Behind a helicopter's mast the lift-off canopy is open, and this cover fills the gap while staying on the frame. Measure from the mast axis (+ aft) and the ground.

The canopy's gap is 104 mm wide; the canopy ends altogether 192 mm aft. The cover continues its outer surface, whose half width and top are 113 and 557 mm at 110 aft, 93 and 526 at 190, 72 and 488 at 245, 42 and 446 at 279, where it closes. Keep a circle of 52 mm radius, centred 16 mm aft, free for the controls.

Two side plates, inner faces 144 mm apart, have 3.4 mm holes 183 mm aft, at heights 420 and 436. The tail boom's top is at 426 mm. Loads are air and hands. The canopy is drawn off forward, so nothing may hook it. One per machine, 120 a year.

This is a doubly curved shell with lugs inside, at 120 a year, so I print it in PA12 powder and paint it to match the canopy. A mould would have to release the lugs.

The wall is 2 mm. The front part is a tongue 103 mm wide, which leaves 0.5 mm to the canopy on each side. From 192.5 mm aft it widens to the full body and closes at the tail. The tongue's front edge follows the 52 mm circle round the controls. At the tail the lower edge lies at 431 mm, 5 mm over the boom.

Two lugs, 8.8 mm thick and 27 mm high, lie just inside the side plates, with 0.2 mm of play. Each hangs from the skin by a web 8.8 mm wide and 20 mm deep fore and aft, from 193.5 to 213.5 mm aft. Two 2.3 mm holes in each take thread-forming screws from outside, so no nuts have to be held inside the shell.

The webs are that deep for hands, since each stands 57 mm free between lug and skin. Were they only 4 mm deep, a push or pull of 20 N at the tongue's front edge, 127 mm ahead, would bend the pair with 2.5 N m: 54 MPa, where printed PA12 breaks at about 48. Even 1 N would move that edge 6 mm. At 20 mm their middle lies 136 mm behind the edge, and the same 20 N bends them with 2.7 N m: about 2 MPa. Their own bending then moves the edge about 1 mm.

The part in build123d (millimetres):

```python
"""Rear cowl."""

import math
from bisect import bisect
from functools import cache
from itertools import accumulate
from build123d import *

X, Y, Z = Vector(1, 0, 0), Vector(0, 1, 0), Vector(0, 0, 1)
SIDES = (-1, 1)  # right, left
INNER = 72
HUB_Z = 630
BOOM_Z = 396
CANOPY_ROWS = [(-471, 54, 286, 308, 3, 297), (-468, 63, 278, 318, 3, 296), (-452, 74, 262, 344, 3.4, 288), (-425, 82, 252, 386, 3.4, 282), (-390, 91, 245, 433, 3.4, 276), (-340, 104, 236, 476, 3.6, 268),
               (-275, 119, 226, 516, 4.1, 260), (-220, 129, 224, 537, 4.6, 260), (-140, 136, 240, 561, 5, 285), (-55, 135, 270, 574, 5, 320), (30, 127, 300, 572, 4.6, 350),
               (110, 113, 325, 557, 3.6, 376), (190, 93, 355, 526, 2.8, 402), (245, 72, 378, 488, 2.6, 415), (272, 56, 389, 462, 2.5, 419), (279, 42, 398, 446, 2.5, 420)]
CANOPY_EDGE = [(-490, 292), (-425, 277), (-234, 250), (-208, 292, 60), (-120, 336, 200), (-25, 359, 300), (105, 374, 200), (235, 431, 60), (300, 431)]
CANOPY_WALL, MAST_OPENING = 2, (104, 16)  # width of the opening round the swashplate, and how far it is drawn out to the rear
COWL_Y, COWL_GAP, COWL_LUG, COWL_SCREWS = (40, 192), 0.5, 9, [(183, 420), (183, 436)]


def facing(at, way, x=None):
    """A place whose z axis points along way."""
    return Location(Plane(Vector(at), x_dir=x, z_dir=Vector(way)))


def outline(points, plane=Plane.XY):
    """A face through corners (u, v) or (u, v, radius)."""
    face = Face(Wire.make_polygon([p[:2] for p in points]))
    for u, v, r in (p for p in points if len(p) == 3):
        face = face.fillet_2d(r, [face.vertices().sort_by_distance((u, v, 0))[0]])
    return plane * face


def mirrored(half):
    """A symmetric outline from its +u half."""
    return [*half, *((-p[0], *p[1:]) for p in reversed(half) if p[0])]


def rod(at, way, d, length, mode=Mode.ADD):
    with Locations(facing(at, way)):
        Cylinder(d / 2, length, align=(Align.CENTER, Align.CENTER, Align.MIN), mode=mode)


def hole(at, way, d, depth):
    rod(at, way, d, depth, Mode.SUBTRACT)


def block(xs, ys, zs, mode=Mode.ADD):
    with Locations(tuple(sum(v) / 2 for v in (xs, ys, zs))):
        Box(*(abs(b - a) for a, b in (xs, ys, zs)), mode=mode)


def section(x, half, z0, z1, n, mid):
    """The outline across X at x: 2 x half wide at height mid, z0 to z1 high. n: 2 an ellipse, 6 nearly square; the underside has 3."""
    edges = []
    for high, power in ((z1 - mid, n), (z0 - mid, 3)):
        turns = [k * math.pi / 400 for k in range(401)]
        rise = [abs(math.sin(t)) ** (2 / power) if 0 < k < 400 else 0 for k, t in enumerate(turns)]
        fine = [Vector(x, half * math.copysign(abs(math.cos(t)) ** (2 / power), math.cos(t)), mid + high * r) for t, r in zip(turns, rise)]
        run = [0, *accumulate((b - a).length for a, b in zip(fine, fine[1:]))]
        spots = [(bisect(run, s := run[-1] * k / 16) - 1, s) for k in range(1, 16)]
        points = [fine[0], *(fine[i] + (fine[i + 1] - fine[i]) * ((s - run[i]) / (run[i + 1] - run[i])) for i, s in spots), fine[-1]]
        ways = [Vector(0, 0, way * high).normalized() * (run[-1] / 16) for way in (1, -1)]
        edges.append(Edge.make_spline(points, ways, parameters=list(range(17)), scale=False))
    return Wire(edges)


def even(rows, count):
    """Rows at even steps, on curves that pass through the given ones and never overshoot them."""
    steps = [math.hypot(b[0] - a[0], max(abs(v - u) for u, v in zip(a[1:4], b[1:4]))) for a, b in zip(rows, rows[1:])]
    rates = [[(v - u) / h for u, v in zip(a, b)] for a, b, h in zip(rows, rows[1:], steps)]
    slopes = [rates[0], *([2 * p * q / (p + q) if p * q > 0 else 0 for p, q in zip(a, b)] for a, b in zip(rates, rates[1:])), rates[-1]]
    out = []
    for i in range(count):
        s, k = i * sum(steps) / (count - 1), 0
        while k < len(steps) - 1 and s > steps[k]:
            s, k = s - steps[k], k + 1
        t, h = s / steps[k], steps[k]
        out.append([(1 + 2 * t) * (1 - t) ** 2 * a + t * (1 - t) ** 2 * h * p + t * t * (3 - 2 * t) * b + t * t * (t - 1) * h * q for a, b, p, q in zip(rows[k], rows[k + 1], slopes[k], slopes[k + 1])])
    return out


@cache
def canopy_body(wall=0):
    """The closed canopy, or with wall the room inside it."""
    rows = even(CANOPY_ROWS, 44)
    if wall:
        fine, ends = even(CANOPY_ROWS, 2000), (rows[0][0], rows[-1][0])
        for row in rows:
            row[0] += wall * (1 - 2 * (row[0] - ends[0]) / (ends[1] - ends[0]))
            near = [(f, math.sqrt(wall**2 - (f[0] - row[0]) ** 2)) for f in fine if abs(f[0] - row[0]) < wall]
            row[1:4] = min(f[1] - w for f, w in near), max(f[2] + w for f, w in near), min(f[3] - w for f, w in near)
    return Solid.make_loft([Plane((0, 0, 0), Y, Z) * section(*row) for row in rows])


def canopy_trim(end=CANOPY_EDGE[-1][0]):
    """The scrap under the rim, and all that lies behind end."""
    front, rear = CANOPY_EDGE[0][0], CANOPY_EDGE[-1][0]
    with BuildSketch(Plane.YZ) as scrap:
        add(outline([*CANOPY_EDGE, (rear, 200), (front, 200)]))
        add(outline([(end, 200), (rear + 20, 200), (rear + 20, HUB_Z), (end, HUB_Z)]))
    return scrap.sketch.face()


def mast_opening(reach=MAST_OPENING[1]):
    return Pos(0, reach / 2) * SlotCenterToCenter(reach, MAST_OPENING[0], rotation=90, mode=Mode.PRIVATE).face()


@cache
def make_rear_cowl():
    half, rear, foot = MAST_OPENING[0] / 2 - COWL_GAP, COWL_Y[1] + COWL_GAP, COWL_SCREWS[0][1] - 6
    plan, scrap, opening = outline(mirrored([(half, COWL_Y[0]), (half, rear), (150, rear), (150, CANOPY_EDGE[-1][0])])), canopy_trim(), mast_opening()
    with BuildPart() as cowl:
        add(canopy_body())
        add(canopy_body(CANOPY_WALL), mode=Mode.SUBTRACT)
        extrude(Pos(0, 0, BOOM_Z) * plan, 250, dir=Z, mode=Mode.INTERSECT)
        extrude(scrap, 200, both=True, mode=Mode.SUBTRACT)
        extrude(Pos(0, 0, BOOM_Z) * opening, 250, dir=Z, mode=Mode.SUBTRACT)
        for side in SIDES:
            across = sorted((side * (INNER - COWL_LUG), side * (INNER - 0.2)))
            add(canopy_body(CANOPY_WALL / 2) & Solid.make_box(COWL_LUG - 0.2, 20, 150, Plane((across[0], rear + 1, foot))))  # a web, deep enough for hands on the tongue
            block(across, (COWL_SCREWS[0][0] - 6, rear + 3), (foot, COWL_SCREWS[1][1] + 5))
            for y, z in COWL_SCREWS:
                hole((side * INNER, y, z), -side * X, 2.3, COWL_LUG + 1)
    return cowl.part


result = make_rear_cowl()
```
